- Carries the slide strip under the upper run of a toothed belt that moves glass panes standing on edge.
- Datum: carrying surface of the belt, mid-length, middle of the belt's 50 width.
- Slide strip: underside 13.5 below datum, 50 wide, 1,440 long, fixed every 110 from the middle out to 660.
- Lower run of the belt: its teeth pass 80 below datum. Pulley flanges leave 728 free either side of the middle.
- Behind: a vertical side plate, its face 34 behind the belt's middle, held on legs 500 either side.
- In front: a guide bracket, its rear face 26 in front of the belt's middle, fixed 33.5 below datum at 435 and 635 from the middle, at either end.
- Load: 1,800 N spread along the strip.
- 160 a year, in a dusty hall.

Everything has to fit inside the belt loop, between the strip above and the returning teeth below. A hollow section 60 wide and 40 high fills the 60 between side plate and guide bracket, and ends 26 above the lower run.

Taken alone over the 1,000 between legs, 1.25 N/mm bends it 0.42 mm at 17 MPa; the side plate it is welded to makes it stiffer still. S235 tube is therefore enough, sawn to 1,440, which clears the pulley flanges by 8 at each end.

The 5 mm wall is tapped M5 directly: thirteen holes on top for the strip, 4 in front of the tube's centre so that they lie under the belt's middle, and four in the front face. Having the bracket holes at both ends lets one beam serve either hand. Holes are drilled in a jig after welding, so heat does not shift them.

The part in build123d (millimetres):

```python
"""Conveyor beam. Its length runs along Z, with X to the back and Y up; the origin is the tube's centre, 33.5 below the datum and 4 behind it."""

import math
from build123d import *

END_L, MID_L = 1650, 3900
SEAM_X = MID_L / 2
SIDES = (-1, 1)
CONVEYOR_BEAM = (60, 40, 5)
PLATE_OFFSET = 34
BELT_N = -10
CONVEYOR_X = (SEAM_X - END_L / 2, SEAM_X + END_L / 2)
CONVEYOR_N = BELT_N + PLATE_OFFSET
CONVEYOR_BEAM_L = 1440
STRIP_SCREWS = range(-660, 661, 110)
GLASS_GUIDE_X = 590
GLASS_GUIDE_SCREW = 100
RIGHT, LEFT, BACK, FRONT, UP, DOWN = (Vector(d) for d in ((1, 0, 0), (-1, 0, 0), (0, 1, 0), (0, -1, 0), (0, 0, 1), (0, 0, -1)))
STANDING, CUT = (Align.CENTER, Align.CENTER, Align.MIN), Mode.SUBTRACT


def boss(d, length, way, *points, mode=Mode.ADD):
    with Locations(*[Location(Plane(p, z_dir=way)) for p in points]):
        Cylinder(d / 2, length, align=STANDING, mode=mode)


def drill(d, depth, way, *points):
    boss(d, depth, way, *points, mode=CUT)


def hollow(section, plane=Plane.XY):
    w, h, wall = section
    with BuildSketch(plane) as ring:
        RectangleRounded(w, h, 2 * wall)
        RectangleRounded(w - 2 * wall, h - 2 * wall, wall, mode=CUT)
    return ring.sketch


def tube(section, z0, z1, start=0, end=0):
    """A hollow section along Z; its ends are mitred about Y."""
    extrude(hollow(section, Plane.XY.offset(z0 - 100 * bool(start))), z1 - z0 + 100 * (bool(start) + bool(end)))
    for z, mitre, keep in ((z0, start, Keep.TOP), (z1, end, Keep.BOTTOM)):
        if mitre:
            split(bisect_by=Plane((0, 0, z), z_dir=(-math.tan(math.radians(mitre)), 0, 1)), keep=keep)


w, h, wall = CONVEYOR_BEAM
with BuildPart() as beam:
    tube(CONVEYOR_BEAM, -CONVEYOR_BEAM_L / 2, CONVEYOR_BEAM_L / 2)
    drill(5, wall, FRONT, *[(BELT_N - CONVEYOR_N + w / 2, h / 2, x) for x in STRIP_SCREWS])
    drill(5, wall, RIGHT, *[(-w / 2, 0, s * (CONVEYOR_X[0] - GLASS_GUIDE_X) + j * GLASS_GUIDE_SCREW) for s in SIDES for j in SIDES])

result = beam.part
```
